Last gear of a small track drive, on the end of the sprocket's shaft. Heights are along that shaft, from the sprocket's middle.

- Shaft: 3.97 mm thick, with one flat 0.5 mm deep from 11.2 mm to its end at 20 mm.
- Mating pinion: 14 teeth, module 0.8, 20 degrees, profile shift +0.3, from 13.9 to 20.6 mm. Its axis is 17.2 mm away, and the ratio must be 29 to 14.
- Room: 25.9 mm across, between a wall at 11.6 mm and a cover at 20.3 mm.
- Torque: 0.45 N m running, 0.75 N m at the motor's current limit, both ways, at 45 rpm.
- Greased once, for life.
- We need 60,000 a year.

The shaft's small flat decides the material. It is 2.6 mm wide, and the torque presses on one half of it at a time. At 0.75 N m over 8.1 mm of bore the edge sees 3 x 750 / (1.3² x 8.1) = 160 MPa. That would crush a plastic gear, so this one is sintered steel.

The teeth are 6 mm wide, from 14 to 20 mm. An 8.4 mm hub goes on down to 11.9 mm only to lengthen the grip; without it the pressure would be about 220 MPa. Hub and cover side each keep 0.3 mm of play.

The 29 teeth have a profile shift of -0.3, which answers the pinion's +0.3 and keeps the centres at 17.2 mm. The tip circle is 24.3 mm, inside the room. Tooth roots are rounded. Two levels and a straight D-shaped bore come directly from the press, with no cutting.

CAD program (CadQuery, mm):

```python
"""Output gear. It is of steel because the shaft's small flat presses with 160 MPa at the peak torque."""

import math
import cadquery as cq

SLIP = 0.1
TRACK_W = 15
TRACK_PLAY = 1.2
FLANGE_T = 1
FLANGE_Z = (TRACK_W + TRACK_PLAY) / 2
WELL_HALF = FLANGE_Z + FLANGE_T + 0.5
PLATE_T = 2
PLATE_Z = WELL_HALF + PLATE_T
SHAFT_D = 4
FLAT = 0.5
LOW_MODULE = 0.8
LOW_TEETH = (14, 29)
BACKLASH = 0.06
PROFILE_SHIFT, ROOT_ROUND = 0.3, 0.35  # in modules; the spur pinions are shifted out and their wheels in, so the centres stay
OUTPUT_FACE = (14, 20)
OUTPUT_HUB_D, OUTPUT_HUB_Z, OUTPUT_BORE = 8.4, PLATE_Z + 0.3, SHAFT_D + SLIP


def polar(radius, angle):
    return radius * math.cos(math.radians(angle)), radius * math.sin(math.radians(angle))


def flatted(workplane, d, depth=FLAT):
    """The bore for a shaft with one flat, which faces +Y."""
    y = d / 2 - depth
    x = math.sqrt((d / 2) ** 2 - y**2)
    return workplane.moveTo(-x, y).threePointArc((0, -d / 2), (x, y)).close()


def involute(module, teeth, shift, backlash=BACKLASH):
    """A spur gear's outline, 20 degree pressure angle, with rounded roots and a tooth on +X."""
    pitch, pressure = module * teeth / 2, math.radians(20)
    base, tip, root = pitch * math.cos(pressure), pitch + (1 + shift) * module, pitch - (1.25 - shift) * module
    thickness, foot = module * (math.pi / 2 + 2 * shift * math.tan(pressure)) - backlash, root + ROOT_ROUND * module
    roll = lambda r: math.tan(a := math.acos(min(base / r, 1))) - a
    half = lambda r: math.degrees(thickness / (2 * pitch) + roll(pitch) - roll(r))
    start, heel, step, edges = max(base, foot), half(foot) + math.degrees((foot - root) / foot), 360 / teeth, []
    for k in range(teeth):
        at = lambda r, side: cq.Vector(*polar(r, k * step + side * half(r)))
        on_root = lambda angle: cq.Vector(*polar(root, angle))
        for side in (-1, 1):
            tangent = cq.Vector(*polar(1, k * step + side * (heel - 90)))
            flank = [cq.Edge.makeTangentArc(on_root(k * step + side * heel), tangent, at(foot, side))]
            if foot < base:
                flank.append(cq.Edge.makeLine(at(foot, side), at(start, side)))
            flank.append(cq.Edge.makeThreePointArc(at(start, side), at((start + tip) / 2, side), at(tip, side)))
            if side < 0:
                edges += flank + [cq.Edge.makeLine(at(tip, -1), at(tip, 1))]
            else:
                edges += flank[::-1]
        edges.append(cq.Edge.makeLine(on_root(k * step + heel), on_root((k + 1) * step - heel)))
    return cq.Wire.assembleEdges(edges)


low, high = OUTPUT_FACE
outline = involute(LOW_MODULE, LOW_TEETH[1], -PROFILE_SHIFT)
teeth = cq.Workplane("XY").add(outline).toPending().extrude(high - low).translate((0, 0, low))
hub = cq.Workplane("XY", origin=(0, 0, OUTPUT_HUB_Z)).circle(OUTPUT_HUB_D / 2).extrude(low - OUTPUT_HUB_Z)
bore = flatted(cq.Workplane("XY", origin=(0, 0, OUTPUT_HUB_Z)), OUTPUT_BORE).extrude(high - OUTPUT_HUB_Z)

result = teeth.union(hub).cut(bore)
```
